One part must hold down the pumps and battery of a portable air unit and carry its valves and board. 60,000 a year.

Sizes in mm from the unit's centre, z from the table. The case is 135 x 95 inside.
- Screw posts for 2.9 x 13 screws: (±57, ±8), tops at z 17.
- Case posts, to be passed clear: 10 mm across at (±56, ±23), from the floor up to z 42.5.
- Pumps: axes along y at x 5 and 36, z 19.9. Their 30 mm foam sleeves are centred at y -11; the 27 mm heads, y 3 to 26, rock by up to 0.8 mm.
- Battery: top at z 24.3, under a 3 mm foam pad, 26 x 40, centred at (-31.5, 0).
- Two valves: undersides at z 37, M2 threads at (10, 16), (0, 16), (-9, -3) and (-19, -3). Each gives off 0.5 W.
- Board: underside at z 49.9, held by 2.2 x 6.5 screws at (±34, 25), (±42.5, -17) and (±9, -17.5).

Rooms reach 40 °C.

The valves' undersides set the top face at z 37. A 3 mm ABS plate then has its underside at 34, where it presses the pump sleeves by 0.9 mm. Over the pump heads it is hollowed to leave 1.2 mm for their rocking.

The plate is 98 x 62 mm with an ear at each end, 128 mm over all. The posts end 17 mm below it, so four deep cups reach down to them and a 13 mm screw is long enough. Two screws at each end stop the foam from tipping the deck. Two ribs press the battery's pad by 1.1 mm, and 7 mm ribs stiffen the long edges.

Six posts rise to the board, with pilots for thread-forming screws. They are cored from below, so they don't leave sinks. The M2 heads lie on 0.5 mm wave washers in recesses 2 mm deep in the underside, about 1 mm clear of the nearest pump head.

Everything draws up or down, so a two-plate mould forms it. How ABS stands the valves' heat is to be tested.

The part in CadQuery (millimetres):

```python
"""Deck. Clamps the pumps and the battery, and carries the valves and the board; two screws at each end keep the foam from tipping it."""

import math
import cadquery as cq

WALL = 2.3
RIB = 1.3
ROOT_R = 0.5
RIB_DRAFT = 0.6
FOOT_H = 3
FLOOR = FOOT_H + WALL
DECK_POSTS = (114, 16)
SCREW_HOLE = 3.3
WELL_D = 6.4
PUMP_X, PUMP_Y = {"vacuum": 5, "pressure": 36}, -28
MOTOR_L = 31
HEAD_D = 27
HEAD_L = 23
SLEEVE_D = 30
SLEEVE_SQUEEZE = 0.6
PAD_SQUEEZE = 1.1
PUMP_Z = FLOOR + SLEEVE_D / 2 - SLEEVE_SQUEEZE + 0.2
HEAD_ROOM = 1.2  # the deck is hollowed over each pump's head, which rocks on its foam
PACK, PACK_X, PACK_PAD = (37, 68, 19), -31.5, (26, 40, 3)  # two 18650 cells
DECK_Z, DECK_T, DECK, DECK_Y, DECK_SEAT, DECK_EAR = 34, 3, (98, 62), -1, 17, 7
DECK_RIB = (88, 1.8, 7)
DECK_SINK = 2
SOLENOID_AT = {"changeover": (15, 16), "vent": (-4, -3)}  # the changeover valve's screws straddle the vacuum pump's head
SOLENOID_SCREWS = [(-5, 0), (-15, 0)]
BOARD_T = 1.6
BOARD_TOP = 51.5
BOARD_Z = BOARD_TOP - BOARD_T
BOARD_SCREWS = [(side * x, y) for x, y in ((34, 25), (42.5, -17), (9, -17.5)) for side in (-1, 1)]
BOARD_HOLE, BOARD_PILOT, BOARD_PILOT_L, BOARD_BOSS = 2.5, 1.75, 6, 4.8


def tan(a):
    return math.tan(math.radians(a))


def turned(profile):
    """A solid of revolution about z through (radius, z)."""
    return cq.Workplane("XZ").polyline(profile).close().revolve(360, (0, 0, 0), (0, 1, 0))


def corners(span):
    return sorted({(x * span[0] / 2, y * span[1] / 2) for x in (-1, 1) for y in (-1, 1)})


def post(d, z0, z1):
    """A drafted boss or core pin, d across at its free end z1."""
    return turned([(0, z0), (d / 2 + abs(z1 - z0) * tan(RIB_DRAFT), z0), (d / 2, z1), (0, z1)])


def pilot_hole(d, mouth, floor):
    return post(d - 2 * abs(floor - mouth) * tan(RIB_DRAFT), mouth, floor)


def placed(body, spots):
    """Copies of a body at each (x, y)."""
    return cq.Workplane("XY").pushPoints(spots).eachpoint(lambda loc: body.val().moved(loc))


def rib(x, y, wide, long, z0, z1):
    """A drafted rib, wide x long at its root z0."""
    draft = 2 * abs(z1 - z0) * tan(RIB_DRAFT)
    return (
        cq.Workplane("XY", origin=(x, y, z0))
        .rect(wide, long)
        .workplane(offset=z1 - z0)
        .rect(wide - draft, long - draft)
        .loft()
    )


def roots(part, z):
    """The edges where bosses and ribs meet the floor at z."""
    level = part.faces("|Z").filter(lambda face: abs(face.Center().z - z) < 0.01)
    floor = max(level.vals(), key=lambda face: face.Area())
    return part.newObject([edge for wire in floor.innerWires() for edge in wire.Edges()])


def deck_cups():
    return placed(post(WELL_D, DECK_Z + DECK_T + 1, DECK_SEAT + DECK_T), corners(DECK_POSTS))


def solenoid_screws():
    return [(x + dx, y + dy) for x, y in SOLENOID_AT.values() for dx, dy in SOLENOID_SCREWS]


def board_pilots():
    return placed(pilot_hole(BOARD_PILOT, BOARD_Z, BOARD_Z - BOARD_PILOT_L), BOARD_SCREWS)


def board_post_cores():
    return placed(post(BOARD_HOLE, DECK_Z, BOARD_Z - BOARD_PILOT_L - RIB), BOARD_SCREWS)


root = DECK_Z + 0.5
ear_span = [span + 2 * DECK_EAR for span in DECK_POSTS]
ears = cq.Workplane("XY", origin=(0, 0, DECK_Z)).rect(*ear_span).extrude(DECK_T).edges("|Z").fillet(DECK_EAR)
part = (
    cq.Workplane("XY", origin=(0, DECK_Y, DECK_Z))
    .rect(*DECK)
    .extrude(DECK_T)
    .edges("|Z")
    .fillet(5)
    .union(ears)
    .edges("|Z")
    .filter(lambda e: abs(abs(e.Center().x) - DECK[0] / 2) + abs(abs(e.Center().y) - ear_span[1] / 2) < 0.01)
    .fillet(4)
)

part = part.union(placed(post(WELL_D + 3, root, DECK_SEAT), corners(DECK_POSTS)))
for x in (-8, 8):
    part = part.union(rib(PACK_X + x, 0, RIB, PACK_PAD[1] - 4, root, FLOOR + PACK[2] + PACK_PAD[2] - PAD_SQUEEZE))
for side in (-1, 1):
    part = part.union(rib(0, DECK_Y + side * (DECK[1] / 2 - DECK_RIB[1]), *DECK_RIB[:2], root, DECK_Z - DECK_RIB[2]))
part = roots(part, DECK_Z).fillet(ROOT_R)

part = part.union(placed(post(BOARD_BOSS, root, BOARD_Z), BOARD_SCREWS))
part = roots(part, DECK_Z + DECK_T).fillet(ROOT_R)

part = part.cut(deck_cups()).cut(board_pilots()).cut(board_post_cores())
part = part.cut(
    cq.Workplane("XY", origin=(0, 0, DECK_SEAT))
    .pushPoints(corners(DECK_POSTS))
    .circle(SCREW_HOLE / 2)
    .extrude(2 * DECK_T)
)
part = part.cut(
    cq.Workplane("XZ", origin=(0, PUMP_Y + MOTOR_L + HEAD_L / 2, PUMP_Z))
    .pushPoints([(x, 0) for x in PUMP_X.values()])
    .circle(HEAD_D / 2 + HEAD_ROOM)
    .extrude((HEAD_L + HEAD_ROOM) / 2, both=True)
)

# for M2
screws = cq.Workplane("XY", origin=(0, 0, DECK_Z)).pushPoints(solenoid_screws())
part = part.cut(screws.circle(2.7).extrude(DECK_SINK))
screws = cq.Workplane("XY", origin=(0, 0, DECK_Z)).pushPoints(solenoid_screws())
part = part.cut(screws.circle(1.2).extrude(DECK_T))

result = part
```
